- The shelf inside a drone that carries batteries and avionics; it lifts out through a round 364 mm hatch.
- Datum: hull centre, x fore and aft.
- It rests on two arcs between radii 130 and 152, and on rib tops between radii 104 and 128, all level. M3 nuts in the arcs at (±112, ±85) hold it.
- Screws in the arcs at (±86, ±112) must be reachable by a 2 mm key with the deck in place.
- Two packs, each 200 × 75 mm and 2.5 kg, centred at y = ±65, with 20 mm straps round pack and deck at x = ±42.
- Two battery sockets at (150, ±47): bodies 12 × 26 mm through the deck, M3 screws 18.5 mm to each side in y.
- Three masts at x = -138, 80 and 138, y = 0, with screws at y = ±12.
- Hard landing: 20 g, or 1,000 N from the packs.
- 120 a year.

Live battery connectors sit in this plate, so it should insulate. Phenolic laminate does, and it routes cleanly from sheet. Two millimetres is enough because the rib tops carry the deck close under the packs' ends, where 1,000 N would otherwise bend it inside the arcs.

At 356 mm across it passes the hatch with 4 mm all round.

Each strap goes down through a 120 × 15 slot at y = ±20, just inside the pack, and up through a 46 × 6.5 slot at y = ±106, just outside it. Further rows of slots offer other strap places.

The socket openings are 13 × 27, repeated at the opposite end. Holes of 5 mm over the arcs' screws let the key through. All other screws have 3.4 mm holes, and four more of these stand at (±106, ±92).

The part in CadQuery (millimetres):

```python
"""Deck."""

import cadquery as cq

PLATE_T = 2
DECK_D = 356
DECK_SCREW, DECK_SPARE_HOLE, DECK_POST_HOLE = (112, 85), (106, 92), 5
LONG_SLOT, LONG_SLOT_Y = (120, 15), (20, 58)
SHORT_SLOT, SHORT_SLOT_SIDE, SHORT_SLOT_R, OUTER_SLOT_R = (46, 6.5), 47, (83, 106, 131), 148
PORT_X, PORT_SIZE = 150, (13, 27)
GEAR_POST = (86, 112)
PORT_SCREW_Y = 18.5
GNSS_X, RADIO_X, RECEIVER_X = -138, 80, 138  # three masts hold the aerials in the dome, above packs and metal rim, the transmitter far from the satellite receiver
MAST_SCREW_Y = 12
M3_CLEAR = 3.4


def corners(x, y):
    return [(x, y), (-x, y), (-x, -y), (x, -y)]


POSTS = corners(*GEAR_POST)
DECK_SCREWS = corners(*DECK_SCREW)
PORTS = [(PORT_X, side * SHORT_SLOT_SIDE) for side in (1, -1)]
PORT_SCREWS = [(x, y + side * PORT_SCREW_Y) for x, y in PORTS for side in (1, -1)]
MASTS = [(x, 0) for x in (GNSS_X, RADIO_X, RECEIVER_X)]
MAST_SCREWS = [(x, side * MAST_SCREW_Y) for x, _ in MASTS for side in (1, -1)]
LONG_SLOTS = [(0, side * y) for y in LONG_SLOT_Y for side in (1, -1)]
SHORT_SLOTS_X = [at for r in (*SHORT_SLOT_R, OUTER_SLOT_R) for at in corners(SHORT_SLOT_SIDE, r)]
SHORT_SLOTS_Y = [at for r in SHORT_SLOT_R for at in corners(r, SHORT_SLOT_SIDE)]
DECK_PORTS, PORT_CORNER = corners(PORT_X, SHORT_SLOT_SIDE), 3
DECK_HOLES = DECK_SCREWS + corners(*DECK_SPARE_HOLE) + PORT_SCREWS + MAST_SCREWS

ports = (
    cq.Workplane("XY")
    .sketch()
    .push(DECK_PORTS)
    .rect(*PORT_SIZE)
    .reset()
    .vertices()
    .fillet(PORT_CORNER)
    .finalize()
    .extrude(PLATE_T)
)

deck = (
    cq.Workplane("XY")
    .circle(DECK_D / 2)
    .pushPoints(LONG_SLOTS)
    .slot2D(*LONG_SLOT)
    .pushPoints(SHORT_SLOTS_X)
    .slot2D(*SHORT_SLOT)
    .pushPoints(SHORT_SLOTS_Y)
    .slot2D(*SHORT_SLOT, angle=90)
    .pushPoints(DECK_HOLES)
    .circle(M3_CLEAR / 2)
    .pushPoints(POSTS)  # a key reaches the arcs' screws
    .circle(DECK_POST_HOLE / 2)
    .extrude(PLATE_T)
    .cut(ports)
)

result = deck
```
